A compression spring that closes a 12 kV switch needs a seat at each end, the same part for both. The spring has 8 mm wire, 54 mm outside diameter and a rate of 33 N/mm, is squeezed by up to 90 mm to a length of 146 mm, and surrounds a 10 mm guide rod that slides 80 mm through one of the seats. Behind one seat is an 18 x 12 mm end face, behind the other a flat 22 mm wide that runs 56 mm across the bay between two shoulders 5 mm high, both centred on the rod; the bay is 63 mm wide, the air is damp, and 1,200 seats a year are required.

Each seat must pass 33 x 90 = 2.97 kN from a wide coil to a much narrower face, and keep the spring centred on its rod. I turn it from 54 mm bar in free-cutting steel, so the flange keeps the bar's diameter and supports the whole coil with 1 mm to spare at each shoulder of the flat and 4.5 mm on each side of the bay.

The flange is 5 mm thick. A 37 mm spigot, 20 mm long, enters the spring's 38 mm bore and also stiffens the flange, so the coil's load overhangs by only 4.5 mm. Bending there is 6 x 2,970 x 4.5 / (π x 37 x 5²) = 28 N/mm². With the spring at its shortest, the two spigots are still 106 mm apart.

The 10.2 mm bore runs through all 25 mm, which guides the sliding rod without letting the seat tilt and jam. A 2 mm taper on the spigot leads it into the coil. Zinc plating keeps rust off in damp rooms.

CAD program (build123d, mm):

```python
"""Large seat."""

import math
from build123d import *

def polar(radius, angle):
    return Vector(radius * math.cos(math.radians(angle)), radius * math.sin(math.radians(angle)))


def beside(radius, angle, offset):
    """The point at that radius which lies so far to the left of the ray."""
    return polar(radius, angle + math.degrees(math.asin(offset / radius)))


CLOSING = Vector(-294, 1145)
EARTHING = Vector(-250, 878)
CLOSE_CRANK_R, CLOSE_CENTRE = 40, 130
CLOSE_CRANK_ANGLE = 90 + CLOSE_CENTRE
EARTH_CRANK_R = 45
EARTH_SWING = 80
EARTH_CRANK_ANGLE = -90 - EARTH_SWING / 2
GUIDE_HOLE = 10.2
SEAT_T = 5
TRUNNION_FLAT = 10
LONG_EYE, SHORT_EYE, SHORT_SPRING = 68, 45, 160
SHORT_STRUT = SHORT_EYE + SHORT_SPRING + 2 * SEAT_T + TRUNNION_FLAT
CRANK_PINS = [CLOSING + polar(CLOSE_CRANK_R, CLOSE_CRANK_ANGLE), EARTHING + polar(EARTH_CRANK_R, EARTH_CRANK_ANGLE)]
TRUNNIONS = [CLOSING + (0, 274), CRANK_PINS[1] + beside(SHORT_STRUT, -90, EARTHING.X - CRANK_PINS[1].X)]
LONG_STRUT = (TRUNNIONS[0] - CRANK_PINS[0]).length
CLOSING_SPRING = (8, 54, 13, 236, round(LONG_STRUT - LONG_EYE - 2 * SEAT_T - TRUNNION_FLAT, 2))


def outline(*corners, r=0):
    corners = [Vector(corner) for corner in corners]
    if sum(a.cross(b).Z for a, b in zip(corners, corners[1:] + corners[:1])) < 0:
        corners.reverse()
    with BuildSketch() as sketch:
        Polygon(*corners, align=None)
        if r:
            fillet(sketch.vertices(), r)
    return sketch.sketch


def turned(*profile, axis="z", mode=Mode.ADD):
    """Revolves a profile of (diameter, place along the axis)."""
    section = outline(*((d / 2, place) for d, place in profile))
    revolve(Plane.XZ * section if axis == "z" else section, Axis.Z if axis == "z" else Axis.Y, mode=mode)


def spring_seat(wire, outside, *_):
    spigot = outside - 2 * wire - 1
    with BuildPart() as piece:
        turned((GUIDE_HOLE, 0), (outside, 0), (outside, SEAT_T), (spigot, SEAT_T), (spigot, 23), (spigot - 4, 25), (GUIDE_HOLE, 25))
    return piece.part


result = spring_seat(*CLOSING_SPRING)
```
